By swinging this lever, a cyclist slackens the brake cable to remove a wheel. It turns a cam in the brake arm's eye.

Datum: the cam's axis and the eye's back face; z forward, x along the shut lever, angles counter-clockwise from the front.

- Eye: 19.4 mm in diameter. The lever lies behind it.
- Cam: flush with the back face, with a 3.1 mm round notch centred 6.1 mm out at 110°.
- A 5.95 mm pin passes through the cam and lever, 2.4 mm off axis at 25°.
- The eye's back has an arc-shaped track, 4 mm wide and 2 mm deep, on the same 6.1 mm radius. Its ends must stop the lever after 150°.
- The centre of the 1.6 mm brake wire runs 5.5 mm behind the eye; the wire must not be touched.
- Thumb force: 100 N, about 30 mm out. The thumb's place carries a button with a 2.9 mm pin.
- Outdoors; 100,000 a year.

The lever must turn the cam, stop at both ends and offer the thumb a broad face, all in the few millimetres between eye and wire. One stamping in 2.5 mm DC01 steel does it and leaves about 2 mm to the wire.

A 3 mm lug, half-sheared 1.5 mm out of the plate, stands in both the cam's notch and the eye's track, so it drives and stops. At the stop it takes 100 × 29.4 / 6.1 = 480 N, about 68 MPa in shear. A 6.1 mm hole clears the pin.

The plate's edge would be a poor thumb rest, so beyond the eye it is folded forward into a paddle that ends in a 12 mm round tab with a 3 mm hole for the button. The inside fold radius is 1.3 mm, and the plate is cut back at both ends of the fold so that the steel doesn't tear. A progressive die makes the whole shape, which is then chrome-plated.

The part in CadQuery (millimetres):

```python
"""Release lever. The origin is on the cam's axis, 3.5 mm in front of the eye's back face."""

import math

import cadquery as cq

PLAY = 0.1
EYE_D = 19.4
EYE = (-3.5, 3.2)
LEVER_ANGLE = -5
CAM_ANGLE = 20
THROW = 2.4
SWIVEL_ANGLE = math.radians(CAM_ANGLE - LEVER_ANGLE)
SWIVEL = (THROW * math.cos(SWIVEL_ANGLE), THROW * math.sin(SWIVEL_ANGLE))
SWIVEL_BORE = 6
LUG_D, LUG_R, LUG_H, LUG_ANGLE = 3, 6.1, 1.5, 110  # half-sheared from the lever, it keys the cam and stops at the ends of the eye's track
LEVER_T, FOLD_R, FOLD = 2.5, 1.3, (11, 22.5)  # the paddle is folded up from the plate's edge between these, with a relief at each end
HUB, PADDLE_Y = (EYE[0] - LEVER_T, EYE[0]), -EYE_D / 2
TAB_X, TAB_Z, TAB_D = 29.4, 1.2, 12
BUTTON_PIN = 3
FOLD_Y, FOLD_Z = PADDLE_Y + LEVER_T + FOLD_R, HUB[1] + FOLD_R  # the fold's axis
LUG = (LUG_R * math.cos(math.radians(LUG_ANGLE)), LUG_R * math.sin(math.radians(LUG_ANGLE)))


def lever_plate():
    """The lever's flat behind the eye, as far as the fold."""
    r = EYE_D / 2
    start, middle = math.radians(20), math.radians(145)
    plate = (
        cq.Workplane("XY", origin=(0, 0, HUB[0]))
        .moveTo(r * math.cos(start), r * math.sin(start))
        .threePointArc((r * math.cos(middle), r * math.sin(middle)), (0, -r))
        .lineTo(FOLD[0] - LEVER_T, PADDLE_Y)
        .lineTo(FOLD[0] - LEVER_T, FOLD_Y + 1)
        .lineTo(FOLD[0], FOLD_Y + 1)
        .lineTo(FOLD[0], FOLD_Y)
        .lineTo(FOLD[1], FOLD_Y)
        .lineTo(FOLD[1], FOLD_Y + 3)
        .lineTo(12.5, FOLD_Y + 6)
        .close()
        .extrude(LEVER_T)
    )
    for (x, y), radius in (((12.5, FOLD_Y + 6), 4), ((FOLD[1], FOLD_Y + 3), 1.5), ((FOLD[0] - LEVER_T, PADDLE_Y), 1.3)):
        corner = cq.selectors.NearestToPointSelector((x, y, HUB[0] + LEVER_T / 2))
        plate = plate.edges("|Z").edges(corner).fillet(radius)
    return plate


def lever_paddle():
    """The paddle beyond the fold, drawn in X and Z."""
    r, end = TAB_D / 2, math.radians(125)
    x, dz = TAB_X + r * math.cos(end), r * math.sin(end)
    corner = cq.selectors.NearestToPointSelector((FOLD[0], PADDLE_Y + LEVER_T / 2, FOLD_Z + 1.4))
    return (
        cq.Workplane("XZ", origin=(0, PADDLE_Y, 0))
        .moveTo(x, TAB_Z - dz)
        .threePointArc((TAB_X + r, TAB_Z), (x, TAB_Z + dz))
        .tangentArcPoint((FOLD[0], FOLD_Z + 1.4), relative=False)
        .lineTo(FOLD[0], FOLD_Z)
        .lineTo(FOLD[1], FOLD_Z)
        .lineTo(FOLD[1], FOLD_Z + 0.6)
        .lineTo(FOLD[1] + LEVER_T, FOLD_Z + 0.6)
        .close()
        .extrude(-LEVER_T)
        .edges("|Y")
        .edges(corner)
        .fillet(1.2)
    )


fold_plane = cq.Workplane("YZ", origin=(FOLD[0], FOLD_Y, FOLD_Z))
fold = (
    fold_plane.circle(FOLD_R + LEVER_T)
    .circle(FOLD_R)
    .extrude(FOLD[1] - FOLD[0])
    .intersect(
        cq.Workplane("YZ", origin=(FOLD[0], FOLD_Y, FOLD_Z))
        .center(-5, -5)
        .rect(10, 10)
        .extrude(FOLD[1] - FOLD[0])
    )
)

lug = cq.Workplane("XY", origin=(*LUG, HUB[1])).circle(LUG_D / 2).extrude(LUG_H)
lug_recess = cq.Workplane("XY", origin=(*LUG, HUB[0])).circle(LUG_D / 2).extrude(LUG_H)
swivel_bore = cq.Workplane("XY", origin=(*SWIVEL, 0)).circle(SWIVEL_BORE / 2 + PLAY / 2).extrude(15, both=True)
pin_bore = cq.Workplane("XZ", origin=(TAB_X, PADDLE_Y, TAB_Z)).circle(BUTTON_PIN / 2).extrude(5, both=True)

result = (
    lever_plate()
    .union(fold)
    .union(lever_paddle())
    .union(lug)
    .cut(lug_recess)
    .cut(swivel_bore)
    .cut(pin_bore)
)
```
